- Closes the open front or rear of a housing in a compressed-air unit, and leaves the moulded flow arrow visible. One piece must serve front and rear of two housings: 80,000 a year.
- Datum: housing centre on the pipe axis; x along the pipe, y outward, z up.
- Two side plates, inner faces at x = ±20.7, end at y = 24 and reach z = ±31.5. Each has two catch windows in its inner face, y = 13 to 17, 3.8 mm high, at z = ±25.4.
- The arrow pad, 10 × 6 mm, is centred at x = 0, z = −20.2 and ends at y = 28.8.
- Clamp bars stand beside the cover from x = ±22.8.
- A lid above reaches 2 mm down behind the cover's top edge, with lips at y = 24.4 to 25.9, x = ±12.
- Pressed on by hand, no tools. No air pressure; coolant and solvent splashes, 0 to 45 °C.

Nothing here carries pressure, so the cover is a thin ABS moulding with a 1.8 mm skin. ABS is also springy enough for moulded hooks; solvents are still to be tested on it.

The rims at both sides rest on the plate ends. Four hooks reach in to the catch windows and overlap their edges by about 0.44 mm. Each is 1.1 mm thick and free over 7 mm, so snapping in strains it by 1.5 × 1.1 × 0.44 / 7² = 1.5 %, which ABS takes for a few fittings.

At 45.5 mm the cover just passes between the clamp bars. Its back is open at top and bottom, so the lid's lips can enter behind the upper edge.

The face is crowned by 2 mm to y = 29.5. The arrow pad then lies 0.7 mm below the surface; behind a flat face at 27.5 it would stick out. Its window is on the centreline, with about 0.2 mm round the pad, so the same cover fits when turned to the rear. Rows of squares, sunk 0.5 mm, decorate the face.

The model, in build123d:

```python
"""Face cover, as it sits on the front of a housing: outward is -y here."""

import math
from build123d import *

HALF_H = 31.5
DRAFT = 0.7
SIDE_X, SIDE_Y = 20.5, 24  # side plates: their inner face at y = 0 (its draft brings it to 20.7 at the catch windows), and half depth
HOOK_Z, HOOK_Y, HOOK_W = 25.4, 17, 3.4  # where the face covers catch
COVER_W, COVER_Y, CROWN, COVER_T, BEVEL_H = 45.5, 27.5, 2, 1.8, 6.5
SQUARES = [(-4.4, 1.4, 15.5, 7.7, 4), (2, 2.4, 16.4, 8.2, 4), (9.4, 3.3, 18.2, 9.1, 5), (17.9, 4.2, 20.4, 10.2, 5)]  # x, size, top, step, count
ARROW_Z = -20.2
ARROW_W = 10
ARROW_H = 6
GAUGE_BOSS = 20.6
CUT = Mode.SUBTRACT


def rounded(outline):
    """A face from corners (u, v), or (u, v, corner radius)."""
    with BuildSketch() as section:
        Polygon(*[p[:2] for p in outline], align=None)
        for p in outline:
            if len(p) == 3:
                fillet(section.vertices().sort_by_distance(p[:2])[0], p[2])
    return section.sketch


def block(xs, ys, zs):
    return Solid.make_box(*[max(s) - min(s) for s in (xs, ys, zs)], Plane((min(xs), min(ys), min(zs))))


def prism(plane, outline, start, end, draft=0):
    """A polygon on the plane, extruded from start to end along the plane's normal."""
    with BuildPart() as body:
        with BuildSketch(plane.offset(start)):
            add(rounded(outline))
        extrude(amount=abs(end - start), dir=plane.z_dir * math.copysign(1, end - start), taper=draft)
    return body.part


def oblong(us, vs):
    return [(us[0], vs[0]), (us[1], vs[0]), (us[1], vs[1]), (us[0], vs[1])]


def cover_skin(back):
    """The crowned face with its two bevels, set back by so much, as a solid down to the side plates."""
    w, y = COVER_W / 2, back - COVER_Y
    with BuildPart() as skin:
        with BuildSketch():
            with BuildLine():
                ThreePointArc((-w, y), (0, y - CROWN), (w, y))
                Polyline((w, y), (w, -SIDE_Y), (-w, -SIDE_Y), (-w, y))
            make_face()
        extrude(amount=HALF_H, both=True)
        for s in (1, -1):
            add(prism(Plane.YZ, [(y - 0.3, s * HALF_H), (y - 2 * CROWN + 0.3, s * (HALF_H - 2 * BEVEL_H)), (y - 2 * CROWN, s * HALF_H)], -w, w), mode=CUT)
    return skin.part


def cover_hollow():
    return cover_skin(COVER_T) & block((0.1 - SIDE_X, SIDE_X - 0.1), (0, -2 * COVER_Y), (-HALF_H, HALF_H))


gauge = False

x = SIDE_X - 0.1
hook = [(x - 2, -COVER_Y), (x, -COVER_Y), (x, -HOOK_Y), (x + 0.75, -HOOK_Y), (x + 0.75, 0.5 - HOOK_Y), (x - 0.1, 2.8 - HOOK_Y), (x - 2, 2.8 - HOOK_Y)]
with BuildPart() as cover:
    add(cover_skin(0))
    with BuildSketch(Plane.XZ):
        for across, size, top, step, count in SQUARES:
            with Locations([(across, top - k * step) for k in range(count)]):
                RectangleRounded(size, size, 0.25)
    extrude(amount=COVER_Y + CROWN, mode=CUT)
    add(cover_skin(0.5))
    add(prism(Plane.XZ, oblong((-COVER_W / 2, COVER_W / 2), (-HALF_H, HALF_H)), SIDE_Y, COVER_Y + 2 * CROWN, DRAFT), mode=Mode.INTERSECT)
    add(cover_hollow(), mode=CUT)
    for z in (HOOK_Z, -HOOK_Z):
        add(claw := prism(Plane.XY, hook, z - HOOK_W, z + HOOK_W) & prism(Plane.XZ, oblong((x - 1.15, x + 2), (z - HOOK_W / 2 - 0.1, z + HOOK_W / 2 + 0.1)), COVER_Y, 0, DRAFT))
        add(claw.mirror(Plane.YZ))
    with BuildSketch(Plane.XZ):
        if gauge:
            Circle(GAUGE_BOSS / 2 + 0.4)
        else:
            with Locations((0, ARROW_Z)):
                Rectangle(ARROW_W + 0.5, ARROW_H + 0.5)
    extrude(amount=COVER_Y + CROWN + 1, mode=CUT)

result = cover.part
```
